A lift slides on two upright rods; 8,000 rods a year. Each stands in two plastic shelves. Measured down from the upper shelf's top face, the upper shelf ends at 4.3 mm, and the lower one runs from 117.8 to 122.1. The bores are reamed to 6.02 mm above and 5.97 mm below.

The rod goes in from above and must not be able to work its way down. Nothing may stand out of either shelf. Sintered bronze bushes with a 6.03 mm bore run on it, and come no nearer than 4 mm to either shelf.

In a collision two bushes, 44 mm apart, push on one rod in opposite directions with 220 N each, anywhere along the stroke. Occasional solvent drips.

The collision sets the strength. The 220 N pair gives 220 × 44 / 113.5 = 85 N at each shelf, and with the bushes at one end of the stroke about 85 × 63 = 5,400 N mm in the rod. On 6 mm that is 5,400 / 21.2 = 255 MPa, well within hardened shaft steel, whose ground surface also suits bronze bushes.

The stock is bought ground and hard-chromed to 6 mm, as solvent drips would rust bare shaft steel, and sawn to 122.1 mm, flush with both shelves. The cut ends and the groove stay bare, but no bush runs there. It slips through the upper bore with 0.02 mm to spare and presses into the lower by 0.03, so only the last few millimetres need force. Chamfers of 0.4 mm lead it in.

A groove 5 mm in diameter and 0.8 wide is ground just above the lower shelf. An E-clip in it rests on the shelf and stops the rod. The bending there is small, so the groove does not weaken it.

CAD program (CadQuery, mm):

```python
"""Z rod. Its origin is in its middle, and z points down as installed. The shelves' heights count downward from 31.2 above the upper shelf's top face."""

import cadquery as cq

ROD_D, ROD_CHAMFER = 6, 0.4
SHELF, LOW_SHELF = (31.2, 35.5), (149, 153.3)
Z_ROD_L = LOW_SHELF[1] - SHELF[0]
ROD_GROOVE, ROD_CLIP_T = (5, 0.8), 0.7  # for the E-clip that stops it on the lower shelf
ROD_GROOVE_AT = (LOW_SHELF[0] - SHELF[1]) / 2 - ROD_CLIP_T  # its upper flank, from the rod's middle

rod = cq.Workplane("XY").cylinder(Z_ROD_L, ROD_D / 2).edges("%CIRCLE").chamfer(ROD_CHAMFER)
groove = (
    cq.Workplane("XY", origin=(0, 0, ROD_GROOVE_AT))
    .circle(ROD_D)
    .circle(ROD_GROOVE[0] / 2)
    .extrude(ROD_GROOVE[1])
)

result = rod.cut(groove)
```
